At the rear of each track on a pipe robot, the belt turns round a free wheel. Design that wheel.

- The belt is 60 mm wide. Its tooth tips run at 40 mm radius from the wheel's axis.
- A guide rib in the belt's middle is 8 mm wide and reaches in to 38 mm radius. It keeps the belt from wandering.
- The axle stands still. It is 15 mm across in the middle, with 12 mm journals that start 22.5 mm either side of the wheel's middle.
- Each journal takes a sealed ball bearing, 12 x 24 x 6 mm.
- Side plates stand 31 mm either side of the middle. A 1 mm spacer and a 1.5 mm flange lie inside each.
- At the drive's limit both belt runs pull with 825 N, so the wheel carries 1,650 N. It turns at up to 35 rpm in dusty pipe.

Yearly need: six.

With 1,650 N at only 35 rpm, a plain solid wheel is enough. It is turned from 6061 bar, one end after the other, and anodised.

The rim is 80 mm across and smooth, because the belt's teeth only ride over it; the drive is elsewhere. At 57 mm wide it fills the space between the spacers. A groove 9 mm wide and 2.5 mm deep takes the guide rib with 0.5 mm to spare at each side and below.

The load always points the same way while the wheel turns, so the bearings' outer rings would creep in a loose seat. I bore the seats to 23.99 mm for a light press. They are masked for the anodising, because its film would close them by about another 0.01 mm and double the press. Each is 6 mm deep, so the bearing ends flush with the wheel.

Between the seats the bore is 21 mm. That leaves a 1.5 mm shoulder behind each outer ring and 3 mm of air round the axle. The rim's edges have 1 mm chamfers.

CAD program (CadQuery, mm):

```python
"""Idler."""

import cadquery as cq

LEAD_IN = 0.5
HOUSING_PRESS = 0.01
TOOTH_R = 40
RIB_W, RIB_R, RIB_PLAY = 8, 38, 0.5  # the guide rib inside the belt
WHEEL_BEARING = (12, 24, 6)
IDLER_HALF_W = 28.5


def idler_profile():
    _, seat, width = WHEEL_BEARING
    r, z, groove = (seat - HOUSING_PRESS) / 2, IDLER_HALF_W, RIB_W / 2 + RIB_PLAY
    half = [
        (RIB_R - RIB_PLAY, groove),
        (TOOTH_R, groove),
        (TOOTH_R, z - 1),
        (TOOTH_R - 1, z),
        (r + LEAD_IN, z),
        (r, z - LEAD_IN),
        (r, z - width),
        (seat / 2 - 1.5, z - width),
    ]
    return half + [(radius, -height) for radius, height in reversed(half)]


idler = (
    cq.Workplane("XZ")
    .polyline(idler_profile())
    .close()
    .revolve(360, (0, 0, 0), (0, 1, 0))
)

result = idler
```
